Two of these bearings let a drone's folding arm swing on its pin. The pin is hardened stainless, 11.96 mm in diameter. The arm's aluminium knuckle is 58 mm high with a 15.00 mm bore and 12 mm of material round the pin's axis; one bearing goes in at each end. The fork that holds the pin is 64 mm high inside, and the arm must not rattle up and down in it. In flight the joint is locked and each bearing takes up to 10 kN sideways; it turns only by hand, a few times a day, through about 130 degrees. Water, grit and spray chemicals get in and nobody will grease it. That makes 2,400 a year.

High load, slow turning and dirt point to plain bronze: phosphor bronze, turned and reamed in one piece with its flange.

The body is 15.05 mm outside for a press fit of 0.05. The bore is 12.05 as made and closes a little when pressed in, which leaves a close running fit on the pin. The wall is 1.5 mm.

With 18 mm in the knuckle and the flange on top, the bore is 20.9 mm long. At 10 kN the pressure is 10,000 / (12 x 20.9) = 40 MPa, which suits a joint that stands still under load.

The flange sets the height: two of 2.9 mm on 58 make 63.8, so 0.2 mm of play is left in the fork. It is 22 mm across, just inside the knuckle's outline. A 0.5 mm chamfer starts the bush in its bore.

The model, in CadQuery:

```python
"""Hinge bush."""

import cadquery as cq

LEAD_IN = 0.5
HINGE_PIN_D = 12
BUSH_D, BUSH_LENGTH, BUSH_FLANGE_D, BUSH_FLANGE = 15, 18, 22, 2.9

bore, r = HINGE_PIN_D / 2 + 0.025, BUSH_D / 2 + 0.025

result = (
    cq.Workplane("XZ")
    .polyline([
        (bore, BUSH_FLANGE),
        (BUSH_FLANGE_D / 2, BUSH_FLANGE),
        (BUSH_FLANGE_D / 2, 0),
        (r, 0),
        (r, LEAD_IN - BUSH_LENGTH),
        (r - LEAD_IN, -BUSH_LENGTH),
        (bore, -BUSH_LENGTH),
    ])
    .close()
    .revolve(360, (0, 0, 0), (0, 1, 0))
)
```
